- Orange trim for one flank of a white therapy unit. It borders a plain panel and carries no load.
- It is bonded to a vacuum-formed ABS skin. Datum: the skin's lower edge; x forward, y sideways from the middle, z up, in mm.
- The flank wall runs from (197, −117) to (337, −137) and leans inward by 5 degrees going up. Along its foot a lip stands 4 mm out from it, 9 mm high. At x = 200 a bevel rises from z = 58 to z = 82 at y = −99; at x = 337 it rises from z = 60 to z = 75 at y = −123. Behind x = 197 the wall turns in toward (157, −88); beyond x = 337 it turns out toward (360, −168), into a wing.
- The panel from x = 199 to 347 stays visible, from the lower edge up to z = 57.
- Hollow creases of the skin vary from one forming to the next.
- Wiped with disinfectant, knocked now and then. 80 a year.

The trim wraps a corner, a bevel and the root of a wing, so no sheet bends to it, and 80 a year don't pay for a mould. Sintered PA12 takes the shape directly and is then painted.

It is an even layer. Its back follows the skin with 0.1 mm for the adhesive, and its face stands 3 mm off the skin. The band runs up the rear corner, along the bevel above the panel, and down over the wing's root; it is open at the lower edge.

Where the skin has hollow creases, the back stands 0.8 mm off, so that a crease formed too full doesn't hold the trim away from its bond. Over the wing this relief starts at x = 352, but the crease where the bevel meets the wing lies under the band from about x = 344. With only 0.1 mm there, 0.7 mm short, a full crease would lift the trim, so the relief starts at x = 340 there, from y = −160 inward; farther out the wing's bond needs the close fit. At the wing the opening ends square to the wall. Cut straight through, it would leave a feather edge there, which chips and is hard to paint.

The model, in CadQuery:

```python
"""Side frame near. The frame round the flank's recess. It is bonded to the shoulder, and stands clear of the shell's hollow creases."""

import math
import cadquery as cq

LIP = 4
LIP_H = 9
LIP_DRAFT = 2
PLATEAU = 81
RIM_HALF = [(157, -88, 14), (196, -121, 20), (336, -141, 10), (360, -168, 8), (335, -199, 8), (336, -216, 10), (393, -293, 18), (481, -283, 8), (485, -268, 3), (507, -263, 9), (487, -120, 6), (550, -91, 16)]
WING_SWEEP, WING_SLOPE, WING_ROOT = 25, 15, (384, -72, 80)
LEDGE_AT = (96, 61)  # the ledge of the thumb track is this high at this distance from the middle
SIDE_GLUE = 0.1
TRIM_T = 3
UP = (0, 0, 1)
DOWN = (0, 0, -1)
BACK = (-1, 0, 0)
FAR = (0, 1, 0)


def sin(degrees):
    return math.sin(math.radians(degrees))


def cos(degrees):
    return math.cos(math.radians(degrees))


def tan(degrees):
    return math.tan(math.radians(degrees))


def outline(corners, sketch):
    """A closed wire on a workplane from its corners (x, y) or (x, y, radius)."""
    points, end = [cq.Vector(c[0], c[1]) for c in corners], None
    for k, p in enumerate(points):
        r = corners[k][2] if len(corners[k]) > 2 else 0
        a, b = (points[k - 1] - p).normalized(), (points[(k + 1) % len(points)] - p).normalized()
        half = a.getAngle(b) / 2
        start = p + a * (r / math.tan(half)) if r else p
        if end is None:
            sketch = sketch.moveTo(start.x, start.y)
        elif (start - end).Length > 1e-6:
            sketch = sketch.lineTo(start.x, start.y)
        end = start
        if r:
            middle = p + (a + b).normalized() * (r / math.sin(half) - r)
            end = p + b * (r / math.tan(half))
            sketch = sketch.threePointArc((middle.x, middle.y), (end.x, end.y))
    return sketch.close()


def both_sides(half):
    """The corners of an outline that is symmetric about y = 0, from those on the near side."""
    return half + [(c[0], -c[1], *c[2:]) for c in reversed(half) if c[1]]


def inset(corners, by):
    """The corners of an outline moved inward."""
    points = [cq.Vector(c[0], c[1]) for c in corners]
    sense = math.copysign(1, sum(a.cross(b).z for a, b in zip(points, points[1:] + points[:1])))
    moved = []
    for k, p in enumerate(points):
        a, b = (p - points[k - 1]).normalized(), (points[(k + 1) % len(points)] - p).normalized()
        q = p + cq.Vector(-a.y - b.y, a.x + b.x) * (sense * by / (1 + a.dot(b)))
        r = corners[k][2] if len(corners[k]) > 2 else 0
        moved.append((q.x, q.y, max(r - by * math.copysign(1, sense * a.cross(b).z), 0.5) if r else 0))
    return moved


def prism(corners, start, end, axis="Z"):
    """Extrudes an outline along an axis. Its corners are (x, y) for Z and (x, z) for Y."""
    if axis == "Y":
        return outline(corners, cq.Workplane("XZ", origin=(0, start, 0))).extrude(start - end)
    return outline(corners, cq.Workplane("XY", origin=(0, 0, start))).extrude(end - start)


def faceted(facets, r, under=0):
    """A convex body bounded by facets (point, outward normal), its edges rounded to r; under: how far its surface lies below theirs."""
    core = cq.Workplane("XY").box(3000, 3000, 3000)
    for point, normal in facets:
        n = cq.Vector(normal).normalized()
        plane = cq.Plane(origin=cq.Vector(point) - n * r, normal=n)
        core = core.cut(cq.Workplane(plane).rect(9000, 9000).extrude(9000))
    shells = core.solids().val().shell([], r - under).Shells()
    return cq.Solid.makeSolid(max(shells, key=lambda s: s.Area()))  # the outer skin, filled


def flank(a, b, lean, back=LIP):
    """The facet that stands a little behind the rim's edge from a to b, and leans inward going up (going down if lean is negative)."""
    along = (cq.Vector(b[0], b[1]) - cq.Vector(a[0], a[1])).normalized()
    out = cq.Vector(along.y, -along.x)
    return cq.Vector(a[0], a[1]) - out * back, out * cos(lean) + cq.Vector(0, 0, sin(lean))


def facet(a, b, c):
    """The facet through three points that run anticlockwise as seen from outside."""
    return cq.Vector(a), (cq.Vector(b) - cq.Vector(a)).cross(cq.Vector(c) - cq.Vector(a))


def far_side(facets):
    return [(cq.Vector(p.x, -p.y, p.z), cq.Vector(n.x, -n.y, n.z)) for p, n in ((cq.Vector(p), cq.Vector(n)) for p, n in facets)]


WING_WAY, WING_AHEAD = cq.Vector(sin(WING_SWEEP), -cos(WING_SWEEP)), cq.Vector(cos(WING_SWEEP), sin(WING_SWEEP))
WING_TOP = (cq.Vector(WING_ROOT), WING_WAY * sin(WING_SLOPE) + cq.Vector(0, 0, cos(WING_SLOPE)))
LEDGE_TOP = (cq.Vector(0, -LEDGE_AT[0], LEDGE_AT[1]), cq.Vector(0, -sin(WING_SLOPE), cos(WING_SLOPE)))
NOSE_SIDE = flank(RIM_HALF[10], RIM_HALF[11], 8)


def upper_form(under=0):
    """The upper shell, without its far shoulder and wing, as a solid whose surface lies 'under' below the outside."""
    R, rim = RIM_HALF, both_sides(RIM_HALF)
    floor, inner_step = ((0, 0, -30), DOWN), ((0, -66, PLATEAU), (0, sin(38), cos(38)))
    nose = [NOSE_SIDE, ((0, -63, PLATEAU), (0, -sin(33), cos(33))), ((0, -114, 0), (0, -cos(8), sin(8))), flank(R[0], R[1], 8, 14)]
    core = [floor, ((0, 0, PLATEAU), UP), ((171, 0, 0), (-cos(11), 0, sin(11))), flank(R[11], rim[12], 6), *nose, *far_side(nose)]
    shoulder = [floor, inner_step, ((0, -76, 86), (0, -sin(12), cos(12))), ((0, -40, 0), FAR), flank(rim[-1], R[0], 3), flank(R[0], R[1], 4), flank(R[1], R[2], 5),
                facet((200, -99, 82), (200, -113, 58), (345, -133, 60)), ((163, -80, 56), (-cos(48), -0.1, sin(48))), ((372, -80, 0), (cos(6), 0, sin(6))), ((330, -76, 86), (sin(9), -sin(12), 1))]
    wing = [floor, WING_TOP, (cq.Vector(WING_ROOT), WING_AHEAD * cos(25) + cq.Vector(0, 0, sin(25)))]
    root = [*wing, ((0, -73, PLATEAU), (0, cos(50), sin(50))), flank(R[2], R[3], 8), ((0, -215, 0), (0, -cos(20), sin(20))), ((320, 0, 0), (-cos(8), 0, sin(8)))]
    tip = [*wing, flank(R[3], R[4], 12), flank(R[4], R[5], 12), flank(R[5], R[6], 16), flank(R[6], R[7], 14), flank(R[7], R[8], 12)]
    ledge = [floor, LEDGE_TOP, ((0, -56, 0), FAR), flank(R[8], R[9], 12), flank(R[9], R[10], 7), ((405, 0, 0), BACK)]
    bodies = [faceted(f, r, under) for f, r in ((core, 10), (shoulder, 9), (root, 8), (tip, 8), (ledge, 7))]
    return (
        outline(inset(rim, under - 12 * tan(LIP_DRAFT)), cq.Workplane("XY", origin=(0, 0, -12)))
        .extrude(12 + LIP_H - under, taper=LIP_DRAFT)
        .faces(">Z").edges().fillet(LIP + 1 - under)
        .union(cq.Workplane("XY").newObject(bodies))
        .cut(cq.Workplane("XY", origin=(0, -400, -60)).box(700, 800, 50, centered=False))
    )


reach = [(150, -76), (200, -99, 20), (350, -119, 10), (386, -170, 4), (348, -216), (320, -216), (150, -216)]
recess = [(199, -5), (199, 57, 12), (347, 60, 6), (376, 46), (376, -5)]
creases = [(140, -1), (400, -1), (400, 100), (352, 100), (352, 16), (140, 16)]

relief = (
    prism(creases, -230, -60, "Y")
    # where the bevel meets the wing; farther out the wing's bond keeps its close fit
    .union(cq.Workplane("XY", origin=(340, -160, 50)).box(20, 100, 50, centered=False))
    .intersect(upper_form(-0.8))
)

# it ends square to the wing's wall, so that the frame's edge stays blunt
opening = prism(recess, -169, -100, "Y").cut(prism([(370, -169), (379, -169), (379, -161)], -5, 100))

frame = (
    prism(reach, 0, 100)
    .intersect(upper_form(-TRIM_T))
    .cut(upper_form(-SIDE_GLUE))
    .cut(relief)
    .cut(opening)
)

result = frame
```
